- Contact bar between the welded foot of a robot's column and the milled end of a cast beam.
- Datum: a 12 mm locating pin that stands 12 mm out of the beam.
- Four M16 screws of class 12.9 pass through, at ±55 and ±165 mm from the pin on one line.
- A second such bar sits on the same flange, parallel to this one and 325 mm away, on a round 12 mm pin of its own.
- The beam's milled pad reaches at least 41 mm to either side of that line, and along it about 208 mm from the pin on one side and over 400 mm on the other.
- The bar is welded to a 31.75 mm steel flange, which warps a little in welding. The column above is 4 m tall, so its foot must sit true.
- Load: one bar is pressed with up to 237 kN when the column tilts.
- 60 are needed a year.

A 4 m column magnifies any error at its foot, so the contact faces must be cut after the welding. A separate raised bar keeps that cut small: only two narrow strips are milled, and the rest of the flange stays as it is.

Flat mild steel bar is sawn to 420 mm, welded on, and milled to 12.7 mm thick. One end stands about 2 mm past the pad, well outside the last screw. The width of 63.5 mm stays within the pad and leaves 23 mm of metal on each side of the 17.5 mm screw holes. The contact area is about 25,600 mm², so 237 kN gives 9 MPa. The four screws, tightened to about 140 kN each, add 22 MPa. The sum of 31 MPa is low for both steel and cast iron.

The middle hole is 12.03 mm. In the second bar that is a close sliding fit on the round pin; here it leaves 0.07 mm of play on a diamond pin of 11.96 mm. At 12.7 mm deep it takes the pin's 12 mm without touching the flange behind. The screw holes have 1.5 mm of play, so the pins alone locate: the second bar's pin fixes the place, and this one keeps the column from turning about it.

Welding would shift finished pin holes, so both are bored to size after it, in the setting that mills the faces. With two round pins, the spacing of the holes and that of the pins must agree within about 0.02 mm, which can't be counted on over 325 mm. So the beam's designer is asked to make this bar's pin a diamond pin, 11.96 mm across its lands, which point toward the ends of the bar. Its shank is 12 mm like the round pin's, so the beam's hole stays as it is. It leaves the spacing free by about 0.15 mm each way. The play in both holes lets the top of the column lean by up to 0.6 mm to either side, so the column is set upright with a precision level before the screws are tightened. The model below holds only the bar.

The part in CadQuery (millimetres):

```python
"""Foot seat."""

import cadquery as cq

PLATE = 12.7
CLEAR = {3: 3.4, 4: 4.5, 5: 5.5, 6: 6.6, 8: 9, 10: 11, 12: 13.5, 16: 17.5}
FOOT_MID = 105  # the column foot's middle, across the beam
FOOT_BOLTS = [(FOOT_MID + y, z) for y in (-165, -55, 55, 165) for z in (695, 1020)]

bar = (
    cq.Workplane("XY")
    .box(420, 63.5, PLATE, centered=(True, True, False))
    .faces(">Z")
    .workplane(origin=(0, 0, PLATE))
    .pushPoints([(y - FOOT_MID, 0) for y, _ in FOOT_BOLTS[::2]])
    .hole(CLEAR[16])
    .faces(">Z")
    .workplane(origin=(0, 0, PLATE))
    .hole(12.03)  # bored after welding; takes a diamond pin here, and a round one in the second bar
)

result = bar
```
